Two small cameras ride on a pan servo at the top of a rover's mast. We need the part that carries them.

Datum: the servo's axis, on top of its horn; x across, y to the rear. The horn has two arms along x, with 2.2 mm holes at x = ±14. Its central screw must stay within reach from above.

Each camera comes in its own cradle, 34 mm wide, centred at x = ±38. The cradle's base reaches from y = −2 to 35, and is held by two M3 screws at y = 19: x = 30 and 46 on one side, mirrored on the other. A lens may dip below the base at y = −7.5 and further forward, so keep out of there.

A camera with its cradle weighs 50 g. Allow for bumps of 5 g. The servo gives 0.06 N m continuously and pans 90° each way. Two a year, used outdoors.

Everything bolts to one level, so a flat plate does the job, cut by laser from 5052-H32 and tumbled.

A camera in a 5 g bump weighs 2.5 N and hangs 24 mm outside the horn's screw. There the plate is 33 mm wide less a 2.4 mm hole: 2.5 × 24 / 11.5 mm³ = 5 MPa at 1.5 mm thickness. The plate weighs 15 g, which the small servo hardly notices.

It is 112 mm long, so both cradles stand wholly on it across, with 1 mm to spare at each end. It runs from y = −6 to 27. The front edge stays behind the dipping lens, and the rear edge passes the cradle screws by 8 mm.

Holes of 2.4 mm match the horn's arms, 3.4 mm ones the cradles. A 5 mm hole in the middle passes the driver for the horn's screw. Corners have a 3 mm radius.

CAD program (FreeCAD, mm):

```python
"""Head plate."""

import FreeCAD as App
import Part
from FreeCAD import Vector

HORN_HOLE = 14
HEAD_W = 112
HEAD_FRONT = -6
HEAD_REAR = 27
HEAD_T = 1.5
CAMERA_X = 38
CAMERA_Y = 5
CRADLE_BOLT = (8, 14)
M2_CLEAR = 2.4
M3_CLEAR = 3.4
SIDES = 1, -1
CRADLE_BOLTS = [(side * CRADLE_BOLT[0], CRADLE_BOLT[1]) for side in SIDES]
HEAD_HOLES = [(5, [(0, 0)]), (M2_CLEAR, [(side * HORN_HOLE, 0) for side in SIDES]), (M3_CLEAR, [(side * CAMERA_X + x, CAMERA_Y + y) for side in SIDES for x, y in CRADLE_BOLTS])]
width = HEAD_W
length = HEAD_REAR - HEAD_FRONT
radius = 3
thickness = HEAD_T
patterns = HEAD_HOLES

flat = Part.makeBox(width, length, thickness, Vector(-width / 2, HEAD_FRONT, 0))
corners = [e for e in flat.Edges if e.BoundBox.ZLength > thickness / 2]
flat = flat.makeFillet(radius, corners)
holes = [Part.makeCylinder(d / 2, thickness + 2, Vector(x, y, -1)) for d, places in patterns for x, y in places]
flat = flat.cut(holes)

result = flat
Part.show(result)
```
